In a robot's wrist, a belt pulley outside the oil room drives a mitre gear inside it. This part links the two, at up to 5,600 rpm and 3.5 N m, reversing.

Along the axis, z = 0 at the inner bearing's face on the gear's side:

- Mitre gear: bore 14, from −15 to −1, then a 1 mm shim. A washer and an M5 screw hold it.
- Two ball bearings, 15 x 28 x 7, at 0 to 7 and 23.5 to 30.5. Their inner rings are 19 mm across at the face.
- A hardened seal ring, bore 15, fills the gap between them.
- Pulley: bore 14, from 36 to 50, held by an M5 screw and a disc.
- Gear and pulley each take a 5 x 5 x 12 key.
- The inner rings must not creep.
- 400 a year.

The torque is small: in a 14 mm shaft, 16×3,500/(π×14³) ≈ 6.5 MPa before the keyseats. Stiffness and true seats matter more, and the seal runs on its own hardened ring, so plain C45 is enough. The shaft is turned, then both keyseats are milled in line; it is blackened.

One collar orders everything. It is 18.5 mm across, from 30.5 to 36, just under the inner ring's 19 mm, so it touches nothing that stands still. The gear's screw pulls gear, shim, bearing, seal ring and second bearing against it as one stack. The pulley bears on its other side.

For that to work, each end stops 0.5 mm inside the gear or pulley, and the 15 mm journal begins 0.5 mm inside the first bearing. The screws then clamp the parts and never the shaft's own steps. The journal is 15.01 mm, a light press. The ends are 13.985 mm, so gear and pulley slide on.

CAD program (CadQuery, mm):

```python
"""Bevel shaft."""

import math
import cadquery as cq

LEAD_IN = 0.5
PITCH = {3: 0.5, 4: 0.7, 5: 0.8, 6: 1, 8: 1.25, 10: 1.5, 12: 1.75, 16: 2}
TAP_DRILL = {3: 2.5, 4: 3.3, 5: 4.2, 6: 5, 8: 6.8, 10: 8.5, 12: 10.2, 16: 14}


def drill_point(d):
    return d / 2 / math.tan(math.radians(59))


def tapped(size, depth):
    """The room of a tapped hole that runs down from the origin."""
    core, under = TAP_DRILL[size], depth + 3 * PITCH[size]
    profile = [(0, 0), (size / 2, 0), (size / 2, -depth), (core / 2, -depth), (core / 2, -under), (0, -under - drill_point(core))]
    return cq.Workplane("YZ").polyline(profile).close().revolve(360, (0, 0, 0), (0, 1, 0))


MITRE_BORE = 14
PRESS = 0.02
FIT = 0.03
BEVEL_BEARING = (15, 28, 7)
BEVEL_TRACK = (15, 18, 16.5)
BEVEL_KEYS, BEVEL_KEY = (-7.5, 42.5), (5, 5, 12)
BEVEL_END, BEVEL_JOURNAL, END_THREAD = (MITRE_BORE - FIT / 2) / 2, (BEVEL_BEARING[0] + PRESS / 2) / 2, 13
BEVEL_COLLAR = 2 * BEVEL_BEARING[2] + BEVEL_TRACK[2]
BEVEL_BOTTOM, BEVEL_TOP = -14.5, 49.5
BEVEL_SHAFT = [
    (0, BEVEL_BOTTOM),
    (BEVEL_END, BEVEL_BOTTOM),
    (BEVEL_END, 0.5),
    (BEVEL_JOURNAL - 0.3, 0.5),
    (BEVEL_JOURNAL, 0.5 + 0.3),
    (BEVEL_JOURNAL, BEVEL_COLLAR),
    (9.25, BEVEL_COLLAR),
    (9.25, 36),
    (BEVEL_END, 36),
    (BEVEL_END, BEVEL_TOP),
    (0, BEVEL_TOP),
]
KEY_FLOOR = MITRE_BORE / 2 - 3

shaft = (
    cq.Workplane("YZ")
    .polyline(BEVEL_SHAFT)
    .close()
    .revolve(360, (0, 0, 0), (0, 1, 0))
    .faces("<Z or >Z")
    .edges()
    .chamfer(LEAD_IN)
)

keyways = (
    cq.Workplane("YZ")
    .workplane(offset=KEY_FLOOR)
    .pushPoints([(0, z) for z in BEVEL_KEYS])
    .slot2D(BEVEL_KEY[2], BEVEL_KEY[0], 90)
    .extrude(BEVEL_KEY[1])
)
shaft = shaft.cut(keyways)

thread = tapped(5, END_THREAD)
shaft = shaft.cut(thread.mirror("XY").translate((0, 0, BEVEL_BOTTOM)))
shaft = shaft.cut(thread.translate((0, 0, BEVEL_TOP)))

result = shaft
```
